We need the bottom shelf of a lift column, 40 a year. It steadies the lower end of a ball screw and takes the blow when the lift runs down onto its stops.

Datum: the back plate's front face, the column's centre line, and the shelf's underside. The back plate is 300 wide. At 7.5 up it has 9 mm holes at ±45 and ±130 and reamed 8 mm holes at ±85. The screw stands 52 in front, on a 6002 bearing (32 × 9) that must be free to move axially; its top is 15 up. The screw's end is 4 up. Two stop blocks stand at ±58, each 40 wide and 50 deep, and pass down 4.8 kN in all, centred 32.5 in front. The sheet cover's inner face is 93.5 in front, with 6.6 mm holes at ±129, 7.5 up. Inside, the cover is 359 wide with 33 mm corner facets, and its sides end 26 in front of the back plate. Acid mist gets in.

The shelf locates a bearing and stands out from the back plate as a bracket. I mill it from 15 mm 6061 and anodise it against the mist.

The blow gives 4,800 × 32.5 = 156 N m at the joint. Four M8 screws at mid-thickness, 7.5 mm from the edge, see about 5 kN each, which their preload covers. Their threads are 17 mm deep.

The bearing seat is 32 mm by 10 deep, so 1 mm stays free under the 9 mm ring and the screw can grow. A 24 mm hole goes on through the 5 mm floor. One dowel sits in a reamed hole. The other has a slot 12 long and 8.03 wide, which takes up the spacing error of the holes yet fixes the height.

The outline is 354 wide, with facets that follow the cover about 2 mm inside it, and tapers to the back plate's 300. The front edge touches the cover and has two M6 threads for its screws.

The part in FreeCAD (millimetres):

```python
"""Foot plate. x runs from the column's centre line, z up from the underside, and y from the cover's outer face toward the back plate, whose front face is at y = 95."""

import FreeCAD as App
import Part
from FreeCAD import Vector

PITCH = {3: 0.5, 4: 0.7, 5: 0.8, 6: 1, 8: 1.25, 10: 1.5, 12: 1, 20: 1.5}  # M12 and M20 are fine threads
LEAD_IN = 0.5
RUN = 0.06
COVER_W = 362
COVER_T = 1.5
COVER_LOW_Y = 69
COVER_SCREW_X = 129
PLATE_T, BACK_Y = 15, 95
BACK_W = 300
SHELF_SCREWS_X, SHELF_DOWEL_X = (-130, -45, 45, 130), 85
DOWEL_SEAT, DOWEL_SLOT_L = 11, 12
SCREW_Y = 43
FOOT_BEARING_W = 9
BOTH = (-1, 1)
SHELF_DOWELS = [(s * SHELF_DOWEL_X, PLATE_T / 2) for s in BOTH]
WAYS = {"+X": (1, 0, 0), "-X": (-1, 0, 0), "+Y": (0, 1, 0), "-Y": (0, -1, 0), "+Z": (0, 0, 1), "-Z": (0, 0, -1)}


def on(face, level, spots):
    """Points on the face that looks that way at that level. A spot is the other two coordinates, in the order x, y, z."""
    k = "XYZ".index(face[1])
    return [Vector(*spot[:k], level, *spot[k:]) for spot in spots]


def symmetric(*points):
    """The right half of an outline, and its mirror image."""
    return [*points, *((-x, y) for x, y in reversed(points))]


def hole(part, face, level, spots, d, depth, mouth=0):
    """Holes into a face. mouth: the diameter of a 90 degree countersink."""
    inward = Vector(*WAYS[face]) * -1
    for point in on(face, level, spots):
        part = part.cut(Part.makeCylinder(d / 2, depth, point, inward))
        if mouth:
            part = part.cut(Part.makeCone(mouth / 2, d / 2, (mouth - d) / 2, point, inward))
    return part


def tapped(part, face, level, spots, size, depth):
    part = hole(part, face, level, spots, size, depth)
    return hole(part, face, level, spots, size - PITCH[size], depth + 3 * PITCH[size])


def seat(part, face, level, spots, d, depth, lead_in=LEAD_IN):
    return hole(part, face, level, spots, d, depth, d + 2 * lead_in)


def slot_outline(spot, y, length, width):
    """A slot along x, drawn in x and z at that y."""
    x, z = spot
    r = width / 2
    c = length / 2 - r
    a, b = Vector(x - c, y, z - r), Vector(x + c, y, z - r)
    e, f = Vector(x + c, y, z + r), Vector(x - c, y, z + r)
    return Part.Wire([
        Part.LineSegment(a, b).toShape(),
        Part.Arc(b, Vector(x + c + r, y, z), e).toShape(),
        Part.LineSegment(e, f).toShape(),
        Part.Arc(f, Vector(x - c - r, y, z), a).toShape(),
    ])


def shelf():
    """The plate's body and its joint to the back plate. One dowel sits in a reamed hole, and the other in a slot that takes up their spacing."""
    side = COVER_W / 2 - 4
    plan = symmetric((side - 33, COVER_T), (side, COVER_T + 33), (side, COVER_LOW_Y - 3), (BACK_W / 2, BACK_Y))
    wire = Part.makePolygon([Vector(x, y, 0) for x, y in plan + plan[:1]])
    part = Part.Face(wire).extrude(Vector(0, 0, PLATE_T))
    part = tapped(part, "+Y", BACK_Y, [(x, PLATE_T / 2) for x in SHELF_SCREWS_X], 8, 17)
    part = seat(part, "+Y", BACK_Y, SHELF_DOWELS[:1], 8, DOWEL_SEAT)

    length, width = DOWEL_SLOT_L, 8 + RUN / 2
    slot = Part.Face(slot_outline(SHELF_DOWELS[1], BACK_Y, length, width))
    part = part.cut(slot.extrude(Vector(0, -DOWEL_SEAT, 0)))
    lead_in = Part.makeLoft([
        slot_outline(SHELF_DOWELS[1], BACK_Y, length + 2 * LEAD_IN, width + 2 * LEAD_IN),
        slot_outline(SHELF_DOWELS[1], BACK_Y - LEAD_IN, length, width),
    ], True, True)
    return part.cut(lead_in)


plate = shelf()
floor = PLATE_T - FOOT_BEARING_W - 1
plate = seat(plate, "+Z", PLATE_T, [(0, SCREW_Y)], 32, PLATE_T - floor)  # bearing 6002, floating
plate = hole(plate, "+Z", floor, [(0, SCREW_Y)], 24, floor)
plate = tapped(plate, "-Y", COVER_T, [(s * COVER_SCREW_X, PLATE_T / 2) for s in BOTH], 6, 13)

result = plate
Part.show(result)
```
